Wires for twelve infrared lamps rise from a hot hood into the control box above it, and across the open gap they need a protected passage. With the hood's upper face as datum, its 1 mm sheet ends at −1 mm, the box's floor begins at 50 mm, and a mounting plate inside the box has its upper face at 65.2 mm, above which the wires fan out. Twelve glass-braided wires of 4.5 mm, two of 2.5 mm and one of 3.5 mm pass through, with a ceramic edge bush, 0.9 mm thick in its wall, in each end; hood and box don't move against each other, and 200 passages a year are needed.

A piece of round S235 tube, 32 mm across with a 1.5 mm wall, is sawn to 68 mm and welded into the box's floor. Steel stands the heat from the hood and takes the weld.

The length runs from the hood's underside to 1.8 mm above the mounting plate, so no wire touches a sheet edge on the way.

The bore is 29 mm, and about 27 mm inside the bushes. The wires fill 210 of 573 mm², or 37 %. The twelve thick ones can lie in a ring round the three thin ones, and a single wire can be drawn through later. Tumbling breaks the sawn edges before the tube is coated.

CAD program (build123d, mm):

```python
"""Conduit. Its lower end is z = 0, which lies 1 mm below the hood's upper face; Z points up."""

from build123d import *

CONDUIT_D = 32
CONDUIT_WALL = 1.5
CONDUIT_L = 68


def disc(d, z0, z1, places=((0, 0),), plane=Plane.XY, mode=Mode.ADD):
    with BuildSketch(plane.offset(z0)) as sketch:
        with Locations(*places):
            Circle(d / 2)
    extrude(sketch.sketch, z1 - z0, dir=plane.z_dir, mode=mode)


def holes(d, z0, z1, places=((0, 0),), plane=Plane.XY):
    disc(d, z0, z1, places, plane, Mode.SUBTRACT)


bore = CONDUIT_D - 2 * CONDUIT_WALL
outside = CONDUIT_D
width = CONDUIT_L

with BuildPart() as ring:
    disc(outside, 0, width)
    holes(bore, 0, width)

result = ring.part
```
